A ball bush, 28 mm in diameter, slips into the top of a steel block and guides a 16 mm rod that slides up and down. Something must keep the bush from being drawn out with the rod. Millimetres from the bush's axis:

- The block's top is flat, level with the bush's end. It reaches 18 to each side, 19 to the front and 45 to the back.
- Allow 10 N of upward drag from the rod.
- The rod must run free.
- Another block comes down to 6 above this face.
- The bush must be replaceable, with the rod drawn out first.
- The place is sprayed with water-based fluid.
- 50 are needed each year.

A flat plate over the bush's end is enough for 10 N. It is laser cut from 1.9 mm stainless 304, which bears the spray without a coating, and has the outline of the block's top, 36 x 64 mm.

Its 18 mm hole clears the rod by 1 mm all round and still overlaps the bush's rim by 5 mm.

The block has only 4 to 5 mm of wall beside and in front of the bush, too little for M4 threads. Both screws therefore stand behind it, 31 mm from its axis and 20 mm apart. The plate reaches forward from them and bends at 10 x 31 / (27 x 1.9² / 6) = 19 N/mm² across the screw holes, which is low for this steel.

Button heads 2.2 mm high bring the total to 4.1 mm, so 1.9 mm remains under the other block. Two screws free the bush.

The model, in FreeCAD:

```python
"""Bush keeper. The origin lies on the block's top, 23 behind the bush's axis, with +y to the back."""

import FreeCAD as App
import Part
from FreeCAD import Vector

PANEL = 1.9
SWING_D = 16
SWING_Y = -23
SWING_BLOCK_Y = (-42, 22)
CLEARANCE = 4.5  # M4

WIDTH = 36
SCREW_SPACING = 20
SCREW_Y = 8

low, high = SWING_BLOCK_Y
plate = Part.makeBox(WIDTH, high - low, PANEL, Vector(-WIDTH / 2, low, 0))
corners = [e for e in plate.Edges if abs(e.Length - PANEL) < 1e-6]
plate = plate.makeFillet(2, corners)

holes = [Part.makeCylinder((SWING_D + 2) / 2, PANEL, Vector(0, SWING_Y, 0))]
for x in (-SCREW_SPACING / 2, SCREW_SPACING / 2):
    holes.append(Part.makeCylinder(CLEARANCE / 2, PANEL, Vector(x, SCREW_Y, 0)))

result = plate.cut(holes)
Part.show(result)
```
